Please design the cam that throws the bolt in a privacy lock cylinder. Datum: the cylinder's axis, at the middle of its 10 mm opening.

It rides on the ends of two rotors, 12.92 mm in diameter, which come in from both sides and stop 1.55 mm from the middle. Retaining clips beside it leave 8.7 mm of width. A flat steel bar, 9.5 wide and 3 thick, runs along the axis from one rotor to the other and must turn the cam; its width lies square to the lug.

The lock case wants a lug 8 to 9.5 mm wide with a 15 mm tip radius. The opening's floor is 15.5 below the axis. At rest everything must lie inside a 17 mm barrel and a 10 mm leg.

Load is 1.2 Nm, or 80 N at the lug tip, either way. Damp indoor air, greased. 20,000 a year.

Two pockets, a slot and a curved lug would take several cutting operations, so I press the cam from steel powder along its axis and sinter it. Every wall runs straight in that direction. Steam blackening and grease are its only rust protection.

The width is 8.5 mm, which leaves 0.2 between the clips. The ring is 16.8 across, 0.1 inside the barrel when centred, with 13.1 mm pockets that run freely on the rotors and leave a 1.85 mm wall. Between them stands a 2.5 mm web, 0.3 clear of each rotor end.

The web's slot is 9.8 by 3.3 mm. Peak pressure from the bar is 3 × 1,200 / (2 × 2.5 × 4.75²) = 32 MPa.

The lug swells to about 4.9 mm and is 3.9 at its root, where 80 N on a 6.8 mm arm gives about 25 MPa. Its corners have a 0.8 mm radius.

The part in FreeCAD (millimetres):

```python
"""Cam."""

import FreeCAD as App
import Part
from FreeCAD import Vector

CAM_D, CAM_W = 16.8, 8.5
LUG_R, LUG_W, LUG_WAIST, LUG_BELLY, LUG_BELLY_R, LUG_CORNER_R = 15, 5, 3.6, 11.5, 5, 0.8
CAM_BORE_D, WEB_T = 13.1, 2.5
BAR_T = 3
BAR_W = 9.5
BAR_PLAY = 0.2
DRIVE_SLOT_W = BAR_T + BAR_PLAY
CAM_SLOT_L, CAM_SLOT_W, CAM_SLOT_R = BAR_W + 0.3, DRIVE_SLOT_W + 0.1, 0.3


def upright_edges(shape):
    return [e for e in shape.Edges if e.BoundBox.ZLength > CAM_W / 2]


def cam_body():
    """The ring, and a lug that swells from its waist and narrows again to the tip."""
    bottom = Vector(0, 0, -CAM_W / 2)
    flank = [(LUG_WAIST / 2, -CAM_D / 2 + 1), (LUG_W / 2, -LUG_BELLY), (LUG_WAIST / 2, -LUG_R - 1)]
    outline = flank + [(-x, y) for x, y in reversed(flank)]
    points = [Vector(x, y, -CAM_W / 2) for x, y in outline + outline[:1]]
    lug = Part.Face(Part.makePolygon(points)).extrude(Vector(0, 0, CAM_W))
    belly = [e for e in upright_edges(lug) if abs(e.CenterOfMass.y + LUG_BELLY) < 0.1]
    lug = lug.makeFillet(LUG_BELLY_R, belly)
    lug = lug.common(Part.makeCylinder(LUG_R, CAM_W, bottom))

    body = lug.fuse(Part.makeCylinder(CAM_D / 2, CAM_W, bottom)).removeSplitter()
    # the corners at the tip and where the lug meets the ring
    corners = [e for e in upright_edges(body) if 1 < abs(e.CenterOfMass.y + LUG_BELLY) < 5]
    return body.makeFillet(LUG_CORNER_R, corners)


def cam_slot():
    slot = Part.makeBox(
        CAM_SLOT_L, CAM_SLOT_W, CAM_W, Vector(-CAM_SLOT_L / 2, -CAM_SLOT_W / 2, -CAM_W / 2)
    )
    return slot.makeFillet(CAM_SLOT_R, upright_edges(slot))


bore_depth = (CAM_W - WEB_T) / 2
result = (
    cam_body()
    .cut(Part.makeCylinder(CAM_BORE_D / 2, bore_depth, Vector(0, 0, WEB_T / 2)))
    .cut(Part.makeCylinder(CAM_BORE_D / 2, bore_depth, Vector(0, 0, -CAM_W / 2)))
    .cut(cam_slot())
    .removeSplitter()
)
Part.show(result)
```
